The operator reaches the machine's computer through an opening in the front column. Please design the leaf that closes it, flush with the column's 2 mm steel sheet.

Datum: the opening's centre, seen from the front. The opening is 256 wide and 359 high with corner radii of 5 mm. Two weld-on hinges, 10 mm thick, have their pins 120 mm to the right and 5 mm behind the sheet's back, at the leaf's upper and lower edges. The cam lock has a 12 mm body with two flats 10.6 mm apart. Its cam reaches 24 mm to the left and must catch behind the column's sheet. A stop strip behind the left edge holds the leaf flush.

An earth lead is attached to the back. The leaf is opened by hand a few times a week, and is painted like the column. We build 120 machines a year.

To lie flush with a 2 mm sheet, the leaf is itself 2 mm sheet: DC01, laser cut, with the hinge halves and an M5 earth stud welded on before powder coating. The stud stands on the back, 80 mm right of the centre and 98 mm below it; its 13 mm flange is masked, so that the earth lead meets bare metal. The model still lacks the stud and the hinge halves. At 251 x 355 mm it weighs 1.4 kg. Hinges, lock and stop strip hold it near its edges, so I add no folded rim, which would also crowd the hinges.

The gap is 2 mm at the top, the bottom and the left, and 3 mm on the hinge side. There 2 mm is too little for the swing: the leaf's front right edge would turn 9.2 mm from the pins' axis, and the opening's back edge lies 9.4 mm from it. The 0.2 mm between them would be used up by two coats of 0.07 mm and the hinges' play, and the leaf could rub. So its right edge is cut back by 1 mm, to 125 mm from the centre; it turns at 8.6 mm, which leaves 0.8 mm before painting. Corners have a radius of 3 mm, on the left concentric with the opening's 5 mm.

The lock sits 113 mm left of the centre and 5 mm below it. Its cam then ends 137 mm from the centre and overlaps the column's sheet by 9 mm. The hole is 12.2 mm across with flats 10.8 mm apart, so the body cannot turn when the key does.

CAD program (OpenSCAD, mm):

```openscad
// Door.

$fn = 96;

SHEET = 2;
DOOR_W = 252;
HINGE_CUT = 1;  // the right edge is cut back by this, to clear the opening as it swings
DOOR_H = 355;
DOOR_Z = 528;
LOCK_X = -113;
LOCK_Z = 523;
LOCK_D = 12;
LOCK_FLAT = 10.6;
CORNER_R = 3;

module outline() {
    translate([-HINGE_CUT / 2, 0])
        offset(r = CORNER_R)
            offset(delta = -CORNER_R)
                square([DOOR_W - HINGE_CUT, DOOR_H], center = true);
}

module hole() {
    translate([LOCK_X, LOCK_Z - DOOR_Z])
        intersection() {
            circle(r = LOCK_D / 2 + 0.1);
            square([LOCK_FLAT + 0.2, 2 * LOCK_D], center = true);
        }
}

module door() {
    translate([0, SHEET, 0])
        rotate([90, 0, 0])
            linear_extrude(height = SHEET)
                difference() {
                    outline();
                    hole();
                }
}

door();
```
